- Weatherproof body for a zoom camera that tilts on the side of a robot's head.
- Datum: tilt axis, where it crosses the camera's middle plane.
- Camera: 50 mm wide, from 47 mm below to 13 mm above the axis, 84 mm forward to 50 mm back, plus room for plugs behind. It hangs on the inner wall.
- Tilt hub, on the inner wall: 32 mm spigot with an O-ring, four M4 on a 44 mm circle. The wall's outer face is 50 mm from the datum.
- Separate caps close front and back over gaskets.
- Lamp below: two M3, 50 mm apart along the housing, and a lead between them, 19 mm forward and 16 mm outward. Sun shield above: two M3 at ±25 mm, 44 mm forward. Vent plug M10 in the outer wall.
- Load: 100 N on the front, 97 mm from the axis.
- Splashes, IP54. 60 a year; a thermal camera needs as many bodies of the same size.

Both cameras can use one section, so 120 lengths a year share a single extrusion die, and nothing has to be hollowed out of solid. 6063 extrudes well with 3 mm walls.

The section is 100 × 112 mm with chamfered corners. A solid boss in each corner runs the full length and takes M3 threads at both ends, so the caps need no added parts. The length is 172 mm: the lens sits 2 mm inside the front, and 36 mm stay free behind the camera for plugs and bends.

After sawing and facing, the side holes are drilled. The 32 mm hub hole has a 1.4 mm chamfer, which squeezes the O-ring round the spigot. The push gives 9.7 N m, or 110 N on each hub screw. Lamp and shield screw into pressed-in nuts, because the 3 mm wall would give an M3 thread only one diameter of length.

CAD program (build123d, mm):

```python
"""Zoom housing.

x points to the inner wall, y up and z forward. The origin is the middle of the housing, 12 mm below the tilt axis.
"""

import math
from build123d import *

PITCH = {3: 0.5, 4: 0.7, 5: 0.8, 6: 1.0, 8: 1.25}
TAP_DRILL = {3: 2.5, 4: 3.3, 5: 4.2, 6: 5.0, 8: 6.8}
CLEAR = {3: 3.4, 4: 4.5, 5: 5.5, 6: 6.6, 8: 9.0}
CLINCH = {3: 4.2, 4: 5.4, 5: 6.4, 6: 8.7}  # holes for self-clinching nuts
CORNER_SEAL = 1.4  # chamfer that squeezes a cord of 1 round a spigot by 18 %
CUT = Mode.SUBTRACT


def ring(d, count, first=45):
    """Evenly spaced spots on a circle."""
    return [(d / 2 * math.cos(a), d / 2 * math.sin(a)) for a in (math.radians(first + 360 * k / count) for k in range(count))]


def corners(dx, dy, x=0, y=0):
    """Four spots, dx and dy to each side of a middle."""
    return [(x + i * dx, y + j * dy) for i in (-1, 1) for j in (-1, 1)]


def moved(spots, x, y):
    return [(u + x, v + y) for u, v in spots]


LEAD_HOLE = 10
TILT_HUB_SPIGOT = 32
TILT_HUB_SCREWS = ring(44, 4)
POD_W = 100
POD_Z = (-68, 44)
POD_L = 172
POD_CLIP = 8
POD_WALL = 3
POD_H, POD_MID = POD_Z[1] - POD_Z[0], (POD_Z[0] + POD_Z[1]) / 2
POD_SCREWS = corners(POD_W / 2 - 9, POD_H / 2 - 9)
LAMP_AT = (-16, -19)
LAMP_SCREWS = [(0, -25), (0, 25)]
SHIELD_SCREWS = [(-25, -44), (25, -44)]


def top(z=0):
    return Plane.XY.offset(z)


def under(z=0):
    return Plane((0, 0, z), (1, 0, 0), (0, 0, -1))


def flip(spots, u=-1, v=1):
    return [(u * a, v * b) for a, b in spots]


def on(face, spots, lift=0):
    """Places on a face, with z out of it."""
    base = face.location if isinstance(face, Plane) else face
    return [base * Pos(u, v, lift) for u, v in spots]


def clipped(half_x, half_y, clip):
    """A rectangle with its corners cut off at 45 degrees."""
    quarter = [(half_x, half_y - clip), (half_x - clip, half_y)]
    return quarter + flip(quarter[::-1]) + flip(quarter, -1, -1) + flip(quarter[::-1], 1, -1)


def drill(face, spots, d, depth):
    with Locations(*on(face, spots)):
        Cylinder(d / 2, depth, align=(Align.CENTER, Align.CENTER, Align.MAX), mode=CUT)


def tap(face, spots, m, depth):
    """Blind thread; the drill goes three pitches further."""
    drill(face, spots, m, depth)
    drill(face, spots, TAP_DRILL[m], depth + 3 * PITCH[m])


def seal_chamfer(face, d):
    with Locations(face.location):
        Cone(d / 2, d / 2 + CORNER_SEAL, CORNER_SEAL, align=(Align.CENTER, Align.CENTER, Align.MAX), mode=CUT)


POD_OUTLINE = clipped(POD_W / 2, POD_H / 2, POD_CLIP)
POD_ROOM = clipped(POD_W / 2 - POD_WALL, POD_H / 2 - POD_WALL, POD_CLIP - POD_WALL * (2 - math.sqrt(2)))
AXIS_V = -POD_MID
PORT_R, POD_TAP, PLUG_D = 4.5, 9, 10  # vent plug M10 x 1


def pod_section():
    """The extrusion: a chamfered box with a solid screw boss in each corner."""
    with BuildSketch() as room:
        Polygon(*POD_ROOM, align=None)
        with Locations(POD_SCREWS):
            Circle(PORT_R, mode=CUT)
        fillet([v for v in room.vertices() if any(abs(math.dist((v.X, v.Y), p) - PORT_R) < 0.01 for p in POD_SCREWS) and abs(v.X) + abs(v.Y) > (POD_W + POD_H) / 2 - POD_CLIP - POD_WALL * math.sqrt(2) - 0.01], 0.6)
    with BuildSketch() as section:
        Polygon(*POD_OUTLINE, align=None)
        fillet(section.vertices(), 1)
        add(room.sketch, mode=CUT)
    return section.sketch


def pod_walls(side):
    """The inner and the outer face of a housing, from the tilt axis."""
    return [Plane((s * POD_W / 2, AXIS_V, 0), (0, 1, 0), (s, 0, 0)) for s in (-side, side)]


def pod_tube(side):
    """A length of the extrusion, on the robot's left (1) or right (-1)."""
    extrude(pod_section(), POD_L / 2, both=True)
    for end in (top(POD_L / 2), under(-POD_L / 2)):
        tap(end, POD_SCREWS, 3, POD_TAP)
    inner, outer = pod_walls(side)
    drill(inner, [(0, 0)], TILT_HUB_SPIGOT, POD_WALL)
    seal_chamfer(inner, TILT_HUB_SPIGOT)
    drill(inner, TILT_HUB_SCREWS, CLEAR[4], POD_WALL)
    drill(outer, [(0, 0)], PLUG_D, POD_WALL)


POD_ROOF, POD_FLOOR = Plane((0, POD_H / 2, 0), (1, 0, 0), (0, 1, 0)), Plane((0, -POD_H / 2, 0), (1, 0, 0), (0, -1, 0))
LAMP_SPOT = (LAMP_AT[0], -LAMP_AT[1])

with BuildPart() as tube:
    pod_tube(-1)
    drill(POD_ROOF, SHIELD_SCREWS, CLINCH[3], POD_WALL)
    drill(POD_FLOOR, moved(LAMP_SCREWS, *LAMP_SPOT), CLINCH[3], POD_WALL)
    drill(POD_FLOOR, [LAMP_SPOT], LEAD_HOLE, POD_WALL)

result = tube.part
```
